A pallet truck's plastic front cover, about 5 kg in all, needs a fixed point for one M6 screw on each side of its front. The screw lies 315 mm above the floor, 55 mm outboard of the outer face of an upright steel wall, and the cover's inner face is 106 mm ahead of that wall's front edge. The screw comes in from the front and reaches 11 mm past the cover's inner face; a sleeve in the cover takes its clamping force, so it needs a hard seat. Left and right use the same part turned over, which makes 400 a year.

One screw has to be reached forward and outward from a flat wall, and a single flat arm lying level does both. It is cut by laser from 10 mm S355 and welded by its edge to the wall. Being flat and alike on both faces, it serves left and right.

The root is 42 mm long, for a weld that resists the arm's offset. The arm then slants outward and runs straight ahead as a finger 24 mm wide, which ends square against the cover's inner face and gives the sleeve its seat. Rounded inner and outer corners of 10 and 20 mm ease the turn.

The M6 thread goes into the finger's end, 14 mm deep for the screw's 11 mm. Plate of 10 mm leaves 2 mm of steel above and below the thread, enough for a light cover.

CAD program (CadQuery, mm):

```python
"""Front cover arm."""

from math import radians, tan
import cadquery as cq

PITCH = {3: 0.5, 4: 0.7, 5: 0.8, 6: 1, 8: 1.25, 10: 1.5, 12: 1.75, 16: 2, 20: 2.5}  # ISO 261
PLATE = 10
FRONT_Y = -250
COVER_T = 4
FRONT_SCREW_X = 270
WEB_X, WEB_FRONT_Y = 210, -140


def tapped(size, start, depth):
    """A blind tapped hole, drilled three pitches deeper than its thread."""
    pitch = PITCH[size]
    drill = round(size - pitch, 1)
    drill_depth = depth + 3 * pitch
    return (
        cq.Workplane("XY", origin=start)
        .polyline([
            (0, 0),
            (size / 2, 0),
            (size / 2, depth),
            (drill / 2, depth),
            (drill / 2, drill_depth),
            (0, drill_depth + drill / 2 / tan(radians(59))),
        ])
        .close()
        .revolve(360, (0, 0), (0, 1))
    )


def make_front_cover_arm():
    x, y = FRONT_SCREW_X - WEB_X - PLATE / 2, FRONT_Y + COVER_T - WEB_FRONT_Y
    arm = (
        cq.Workplane("XY")
        .polyline([(0, 8), (x - 12, -55), (x - 12, y), (x + 12, y), (x + 12, -45), (0, 50)])
        .close()
        .extrude(PLATE / 2, both=True)
    )
    arm = arm.edges("|Z").edges(cq.selectors.NearestToPointSelector((x - 12, -55, 0))).fillet(10)
    arm = arm.edges("|Z").edges(cq.selectors.NearestToPointSelector((x + 12, -45, 0))).fillet(20)
    return arm.cut(tapped(6, (x, y, 0), 14))


result = make_front_cover_arm()
```
